- Joins a drone's propeller to its rotor shaft.
- Datum: rotor axis, z from the floor.
- Shaft: 1.99 mm up to z 76.7, then a knurled 1.8 mm neck from z 77 to its end at z 82.4.
- Upper bearing: top face z 74.4, inner ring 3.2 across. The shaft needs 0.3 end float here, and nothing may rub on the outer ring.
- Pod cap: 5.6 mm hole, top at z 76.8.
- Propeller: bore 4.4, with two flats 3.5 apart above z 85.8 and its floor at z 88.5; stem ends at z 79.3. A 1.7 x 6 screw holds it, head seated at z 89.6.
- Carries 12 mN m and 1.05 N of lift at 7,000 rpm.
- 200,000 a year, dry use.

Torque comes in at the knurled neck and leaves at the propeller's flats, so the bush is a sleeve below and a key above. It is moulded in acetal, tough enough to be pressed on a knurl. The bore is 1.76 mm on the 1.8 mm neck; whether that grip lasts is to be tested.

Over the shaft the spigot stays round at 4.3 mm, which leaves 1.25 mm of wall. Flats there would cut it to 0.8 mm, so they start at z 85.5, above the shaft's end. They are 3.4 mm apart and about 2.4 mm wide, and 12 mN m puts only 5 to 8 N on each.

The foot is 2.9 mm across, so it can touch only the bearing's inner ring, and it stops 0.3 mm short. The 4.7 mm collar clears the cap. A 1.4 mm pilot in the top gives the screw about 3.5 mm of full thread.

CAD program (CadQuery, mm):

```python
"""Drive bush."""

import math
import cadquery as cq

DRAFT = 0.6
PILOT = 1.4
STEM_BOTTOM = 79.3
BEARING_BORE = 2
TUBE_TOP = 74.4
SLIP, END_FLOAT = 0.01, 0.3  # the shaft slides into its bearings; the bush is pressed home on its upper end
SHAFT_D = BEARING_BORE - SLIP
SHAFT_TOP = 82.4
GRIP = 0.04
NECK_D, NECK_Z = 1.8, 77  # the upper knurl lies on a neck, so that it passes the bearings
BUSH_D, BUSH_SHOULDER, BUSH_SPIGOT, BUSH_TOP = 4.7, STEM_BOTTOM - 0.2, 4.3, 88.5
BUSH_FLATS, FLATS_FROM = 3.4, 85.5  # the spigot stays round over the shaft


def lean(length, angle=DRAFT):
    return length * math.tan(math.radians(angle))


def turned(points):
    """Radius and height of a round piece, revolved about z."""
    return cq.Workplane("XZ").polyline(points).close().revolve(360, (0, 0, 0), (0, 1, 0))


def spigot():
    """The drive bush's upper end: round, then ramps up to two flats."""
    flats = BUSH_FLATS / 2
    sides = [(3, BUSH_SHOULDER - 1), (3, FLATS_FROM - 2), (flats, FLATS_FROM), (flats - lean(BUSH_TOP - FLATS_FROM), BUSH_TOP)]
    block = (
        cq.Workplane("YZ")
        .polyline([*sides, *[(-y, z) for y, z in reversed(sides)]])
        .close()
        .extrude(3, both=True)
    )
    return (
        cq.Workplane("XY", origin=(0, 0, BUSH_SHOULDER))
        .circle(BUSH_SPIGOT / 2)
        .extrude(BUSH_TOP - BUSH_SHOULDER, taper=DRAFT)
        .intersect(block)
    )


foot = TUBE_TOP + END_FLOAT
guide, seat = SHAFT_D / 2 + 0.02, (NECK_D - GRIP) / 2
bore = turned([(0, foot), (guide, foot), (guide, NECK_Z + 0.2), (seat, NECK_Z + 0.6), (seat, SHAFT_TOP), (0, SHAFT_TOP)])

bush = (
    turned([(0, foot), (1.45, foot), (1.45, foot + 0.3), (BUSH_D / 2 - 0.05, foot + 0.5), (BUSH_D / 2, BUSH_SHOULDER), (0, BUSH_SHOULDER)])
    .union(spigot())
    .faces(">Z")
    .edges()
    .chamfer(0.3)
    .cut(bore)
)

result = (
    bush.faces(">Z")
    .workplane(origin=(0, 0, BUSH_TOP))
    .circle(PILOT / 2)
    .cutBlind(-(BUSH_TOP - SHAFT_TOP - 0.7), taper=DRAFT)
)
```
